Ahead of the roller in a floor sweeper there is an inlet that must let litter in, up to a paper cup of 90 mm, yet stop the roller from flinging dirt out. This part closes it. It is held against a steel wall by a 16 mm wide strap with four M4 screws, 59 and 177 mm to each side of centre, on a line 107 mm above the floor. The wall slopes at 68 degrees to the floor, its foot toward the rear, and ends 11 mm below the screws. Bristles pass 7 mm behind the plane of the wall's face. Side plates stand 452 mm apart. The machine drives at 1.3 m/s over dry floors with small ridges. One per machine, 300 a year.

Something soft has to hang across the inlet and spring back after every cup, so the flap is 3 mm rubber sheet. A steel-rule die cuts outline, holes and slits in one stroke.

It is 448 mm wide, 2 mm clear of each side plate. From the screw line it hangs 107 mm along the slope. If the sheet stayed straight it could have 111 mm, as 107 − 111 × sin 68° would leave 4 mm above the floor for ridges. It does not: rubber of 60 Shore A, about 4 MPa, sags toward upright under its own weight, and the 100 mm below the wall would then reach about 4 mm lower, down to the floor. With 107 mm, a straight sheet would end 107 − 107 × sin 68° = 8 mm up, and the sagging one hangs about 4 mm clear.

A plain sheet would have to lift along its whole width for one cup and open the inlet to flying dirt. Seven slits, 3 mm wide, divide it into eight fingers at 56 mm pitch, so a 90 mm cup bends two or three and the rest stay shut. The slits stop 20 mm below the screw line, clear of the strap. Above the screws 10 mm of sheet gives the strap its full grip.

CAD program (FreeCAD, mm):

```python
"""Litter flap, drawn flat: the origin is the middle of the screw line, y runs down the slope toward the floor, and the strap lies on z = 0."""

import math
import FreeCAD as App
import Part
from FreeCAD import Vector

PLATE_Y = 226
ROLLER_X = 20
ROLLER_D = 250
ROLLER_Z = ROLLER_D / 2
SCROLL_GAP = 5
SCROLL_FOOT = 68
FOOT_STRAP = 35
DUCT_T = 2
SKIRT_T = 3
SKIRT_Z = 4
SAG = 4  # under its own weight the sheet reaches so much lower than a straight one
STRAP_T = 2


def sin(a):
    return math.sin(math.radians(a))


def cos(a):
    return math.cos(math.radians(a))


def toward(p, angle, length):
    """The point so far from p, in a sketch."""
    return p[0] + length * cos(angle), p[1] + length * sin(angle)


def on_foot(up, out=0):
    """A point of the steel wall in side view: so far up it from where the bristles pass nearest, and so far out from its inner face."""
    return toward(toward((ROLLER_X, ROLLER_Z), 270 - SCROLL_FOOT, ROLLER_D / 2 + SCROLL_GAP + out), 180 - SCROLL_FOOT, up)


def slit(x, start, end, width):
    """A cutter along y through the sheet, with a round end at start."""
    r = width / 2
    z = -SKIRT_T - 1
    a = Vector(x - r, end, z)
    b = Vector(x - r, start + r, z)
    c = Vector(x + r, start + r, z)
    d = Vector(x + r, end, z)
    wire = Part.Wire([
        Part.LineSegment(a, b).toShape(),
        Part.Arc(b, Vector(x, start, z), c).toShape(),
        Part.LineSegment(c, d).toShape(),
        Part.LineSegment(d, a).toShape(),
    ])
    return Part.Face(wire).extrude(Vector(0, 0, SKIRT_T + 2))


FLAP_AT = on_foot(FOOT_STRAP, DUCT_T + SKIRT_T)
STRAP_HOLES = [Vector(y, 0, STRAP_T) for y in (-177, -59, 59, 177)]
length = round((FLAP_AT[1] - SKIRT_Z - SAG) / sin(SCROLL_FOOT))
slits = 7

y = PLATE_Y - 2
skirt = Part.makeBox(2 * y, length + 10, SKIRT_T, Vector(-y, -10, -SKIRT_T))
pitch = 2 * y / (slits + 1)
cutters = [slit(-y + (i + 1) * pitch, 20, length + 10, 3) for i in range(slits)]
cutters += [Part.makeCylinder(4.5 / 2, 10, p, Vector(0, 0, -1)) for p in STRAP_HOLES]
skirt = skirt.cut(cutters)

result = skirt
Part.show(result)
```
